An oven door of about 9 kg hangs on two lift-off hinges 347.5 mm apart, each with one leaf on the door's side and one on the cabinet's, which makes 2,400 leaves a year. The door's middle is 222 mm from the pins, so its weight pulls on the upper hinge with 88 x 222/347.5 = 56 N, and the door must lift off by hand. Each leaf is held by two M6 screws with 14.5 mm washers, 17 mm from the pin's axis and 38.5 mm apart about the hinge's mid-height; the steel pin is 5.06 mm where it is pressed into the lower leaf and 4.9 mm where the upper one turns, with a collar and a bronze washer, 1 mm thick together, between the two, and the screws are tightened only after the door has been bedded on its seal.

Door and cabinet can share one part if each leaf's knuckle takes half the height. Turned over, the leaf fits the other side. The knuckle is 32 mm long and stops 0.5 mm short of the middle, which leaves the 1 mm for collar and washer. Along the other half the plate is cut back to 5 mm from the axis, 0.3 mm clear of its partner's knuckle.

The leaf is laser-cut from 2.28 mm mild steel and curled. The pull bends the plate between pin and washers with only 56 x 9.75/(32 x 2.28²/6) = 20 MPa. The curl is left open by 70°, so the lower one springs round the pressed pin.

Curling alone doesn't give a true bore, so it is curled to 4.8 mm and reamed to 5 mm. The bore is plugged during powder coating.

The screw holes are 7 mm, which gives 0.5 mm of play each way to meet the door as it lies on its seal. The plate is 65 mm high and 27.5 mm wide from the axis, enough to seat the washers fully, and its outer corners are rounded to 11 mm.

The model, in CadQuery:

```python
"""Hinge leaf. The cabinet's leaf about the pin (z), its knuckle below; turned over, it is the door's."""

import cadquery as cq

HINGE_H = 65
LEAF_W = 27.5
LEAF_T = 2.28
LEAF_R = 11
HINGE_BORE = 5
HINGE_CURL = 290
HINGE_SCREW_OUT = 17
HINGE_SCREW_SPAN = 38.5
CURL_BORE = 4.8
KNUCKLE_R = CURL_BORE / 2 + LEAF_T
THRUST_WASHER = (5.2, 9.5, 0.5)
reamed = True

gap = THRUST_WASHER[2]
plate = (
    cq.Workplane("XZ", origin=(0, KNUCKLE_R, 0))
    .polyline([(0, -HINGE_H / 2), (LEAF_W, -HINGE_H / 2), (LEAF_W, HINGE_H / 2), (KNUCKLE_R + 0.3, HINGE_H / 2),
               (KNUCKLE_R + 0.3, -gap), (0, -gap)])
    .close()
    .extrude(LEAF_T)
    .edges("|Y and >X")
    .fillet(LEAF_R)
)
screws = (
    cq.Workplane("XZ", origin=(HINGE_SCREW_OUT, KNUCKLE_R, 0))
    .rarray(1, HINGE_SCREW_SPAN, 1, 2)
    .circle(3.5)
    .extrude(LEAF_T)
)
knuckle = (
    cq.Workplane("YZ")
    .moveTo(CURL_BORE / 2, -HINGE_H / 2)
    .rect(LEAF_T, HINGE_H / 2 - gap, centered=False)
    .revolve(HINGE_CURL, (0, 0, 0), (0, 1, 0))
)
part = plate.cut(screws).union(knuckle)
if reamed:
    part = part.cut(cq.Workplane("XY").circle(HINGE_BORE / 2).extrude(HINGE_H / 2, both=True))  # H7

result = part
```
